Forearm roll: a spur gear has to drive a reducer in front of it, while another shaft runs through the middle of both. Design the link between gear and reducer.

All positions are along the axis, in mm from the elbow's centre.
- Gear hub: bore 60, from 24 to 48, keyed 8 × 5.
- Ball bearing 60 × 78 × 10, from 52 to 62.
- Reducer input: bore 50 from 138, bore 48 from 178 to its front face at 228; keyway 14 × 6 up to 175.
- The inner shaft is 32 across and turns at its own speed. A gear hub of 45 on it reaches in from behind to 53.
- A lip seal 32 × 42 × 5 closes the front; oil must not pass the reducer's bore either.

Peak torque is 25 N m, top speed 1,600 rpm. The shaft must stay put lengthwise. 400 a year.

Torque is small here; room is what counts. The shaft is turned from 42CrMo4 tube, with its seats ground.

The bore is 38 mm, 3 mm clear of the inner shaft all round. It opens to 45.5 at the back for the gear hub and to 42 at the front for the lip seal. Outside, a 60 mm seat takes gear and bearing, and a 64 mm collar backs the bearing.

The step from 54 down to 50 mm rests against the reducer's input. A circlip at the input's front face holds the shaft from the other side. An O-ring sits on the 48 mm part, beyond the keyway, so oil can't creep along the key.

Under the reducer's key only 2 mm of wall remain. Even if the whole ring were that thin, 25 N m would give about 5 MPa of shear. The gear's seat is 0.02 mm over size for a press fit, and the reducer end slides.

The model, in CadQuery:

```python
"""Roll shaft."""

import cadquery as cq

EDGE = 0.5
TIGHT = 0.02
SLIDE = 0.02


def groove(d, floor, start, end):
    """A groove round a shaft of diameter d that lies along Z."""
    return cq.Workplane("XY", origin=(0, 0, start)).circle(d / 2 + 1).circle(floor / 2).extrude(end - start)


def o_ring_groove(d, z):
    """The groove for a cord of 2 in a spigot of diameter d."""
    return groove(d, d - 3.2, z - 1.4, z + 1.4)


def stepped(steps, inside=False, edge=EDGE):
    """The line (radius, z) along steps of (diameter, from, to), with every open edge chamfered. A cone joins two steps that stand apart."""
    sign, line = -1 if inside else 1, []
    for k, (d, start, end) in enumerate(steps):
        r, back = d / 2, d / 2 - sign * edge
        open_start = k == 0 or steps[k - 1][2] == start and sign * (d - steps[k - 1][0]) > 4.1 * edge
        open_end = k == len(steps) - 1 or steps[k + 1][1] == end and sign * (d - steps[k + 1][0]) > 4.1 * edge
        line += [(back, start), (r, start + edge)] if open_start else [(r, start)]
        line += [(r, end - edge), (back, end)] if open_end else [(r, end)]
    return line


KEYS = {50: (14, 6, 4), 60: (8, 5, 3)}


def key(d, start, end):
    """A key on the +X side of a shaft of diameter d."""
    width, height, depth = KEYS[d]
    floor = d / 2 - depth
    return cq.Workplane("YZ", origin=(floor, 0, (start + end) / 2)).slot2D(end - start, width, 90).extrude(height)


GEAR_FLOOR = 52
FOREARM_ROOT = 228
INPUT4_X, INPUT4_STEP, INPUT4_BORES = 138, 178, (50, 48)  # the keyway ends 3 short of the step, and an O-ring seals the smaller bore
ROLL_END = 238
ROLL_O_RING = 205
OUTSIDE = [
    (60 + TIGHT, 24, GEAR_FLOOR + 10),
    (64, GEAR_FLOOR + 10, 66),
    (54, 66, INPUT4_X),
    (INPUT4_BORES[0] - SLIDE, INPUT4_X, INPUT4_STEP - 2),
    (INPUT4_BORES[1] - SLIDE, INPUT4_STEP - 2, ROLL_END),
]
INSIDE = [(45.5, 24, 55), (38, 55, ROLL_END - 5), (42, ROLL_END - 5, ROLL_END)]
CIRCLIP_GROOVE = groove(INPUT4_BORES[1], 45.5, FOREARM_ROOT, FOREARM_ROOT + 1.85)  # DIN 471
ROLL_KEY, WHEEL_KEY = key(50, 141, 173), key(60, 27, 45)

result = (
    cq.Workplane("XZ")
    .polyline(stepped(OUTSIDE) + stepped(INSIDE, inside=True)[::-1])
    .close()
    .revolve(360, (0, 0), (0, 1))
    .cut(ROLL_KEY)
    .cut(WHEEL_KEY)
    .cut(o_ring_groove(INPUT4_BORES[1], ROLL_O_RING))
    .cut(CIRCLIP_GROOVE)
)
```
